Under a laser cutter's table, steel cross members lie in the path of the spent beam. Protect them, and carry the table at the same time.

Heights are from the member's top face, distances from the machine's centre line. The member is 150 mm wide and begins 120 mm out. At the centre, a lengthwise roof with 37° flanks covers a duct 240 mm wide. Its crest is 85 mm high, and your part must meet it without a shelf where slag could lie. At 717 mm out begins a block, 100 mm long, 40 mm wide and 85 mm high.

Table beams cross at 345 and 690 mm out and rest 85 mm up, each with up to 0.7 kN. Up to 1.5 kW of unfocused beam and molten slag fall from above, as far as 750 mm out. Slag has to slide off into the funnels on both sides. We use eight in each machine, 2400 a year.

A steep roof does both jobs: slag slides off its flanks, and its crest carries the table. It is laser-cut from S235 and folded once along the middle.

The sheet is 4 mm thick, so that it lasts under the beam. The flanks stand at 56°. The beam that lands on them is spread over 1 / cos 56° = 1.8 times the area it would heat on a flat plate.

The fold has an 8 mm outer radius and its top lies 85 mm up, level with the neighbouring crest and the block. The two flanks stand like an A under the table beams, so 0.7 kN presses along the sheet and hardly bends it.

At the foot the roof is about 120 mm wide. That reaches to where the 150 mm member's rounded corners begin, and the weld lies there.

The inner end is mitred to the duct's roof, from 14 mm out at the crest to 120 mm at the foot. At the outer end the crest stops at the block, 717 mm out, but the flanks run on by 50 mm, to 767 mm out. The beam reaches 750 mm out, so a roof that ends at the block leaves 33 mm of the member bare on both sides of it, and slag stays on its flat top. A slot 42 mm wide in the crest lets the flanks pass the block, with 1 mm of play on each side.

CAD program (CadQuery, mm):

```python
"""Cross ridge. A cross member's wear roof, mitred to the duct's. The table beams bear on its crest."""

import math
import cadquery as cq

RIDGE = 4
RIDGE_HIGH = 85
CROSS_SLOPE = 56
TABLE_SEAT = (100, 40)
DUCT = 240
TABLE_TUBE = (80, 60, 5)
TABLE_X = 807
TABLE_IN = TABLE_X - TABLE_TUBE[0] / 2
LUG = (50, 60, 12)


def ridge_underside(slope):
    """Half its width and its height."""
    apex = RIDGE_HIGH - 2 * RIDGE + RIDGE / math.cos(math.radians(slope))
    return apex / math.tan(math.radians(slope)), apex


(eave, apex), slope = ridge_underside(CROSS_SLOPE), math.radians(CROSS_SLOPE)
leg = (eave - RIDGE * math.sin(slope)) / math.cos(slope)
edge, past = (eave - TABLE_SEAT[1] / 2 - 1) / math.cos(slope), leg + 2 * RIDGE  # up the flank: the slot's edge, and a point past the crest
out, up = RIDGE * math.sin(slope), RIDGE * math.cos(slope)

result = (
    cq.Workplane("YZ", origin=(14, 0, 0))
    .polyline([
        (-eave, 0),
        (0, apex),
        (eave, 0),
        (eave + out, up),
        (0, apex + RIDGE / math.cos(slope)),
        (-eave - out, up),
    ])
    .close()
    .extrude(TABLE_IN - 14)
)
result = result.edges(">>Z[-2]").fillet(RIDGE)  # inside of the bend
result = result.edges(">Z").fillet(2 * RIDGE)  # outside of the bend

for side in (-1, 1):
    flank = cq.Plane(
        origin=(0, side * eave, 0),
        xDir=(1, 0, 0),
        normal=(0, side * math.sin(slope), math.cos(slope)),
    )
    mitre = (
        cq.Workplane(flank)
        .polyline([(14, 0), (DUCT / 2, 0), (14, side * (2 - leg))])
        .close()
        .extrude(2 * RIDGE, both=True)
    )
    slot = (
        cq.Workplane(flank)
        .center(TABLE_IN - LUG[0] / 2, -side * (edge + past) / 2)
        .rect(LUG[0], past - edge)
        .extrude(2 * RIDGE, both=True)
    )
    result = result.cut(mitre).cut(slot)  # the flanks pass the block
```
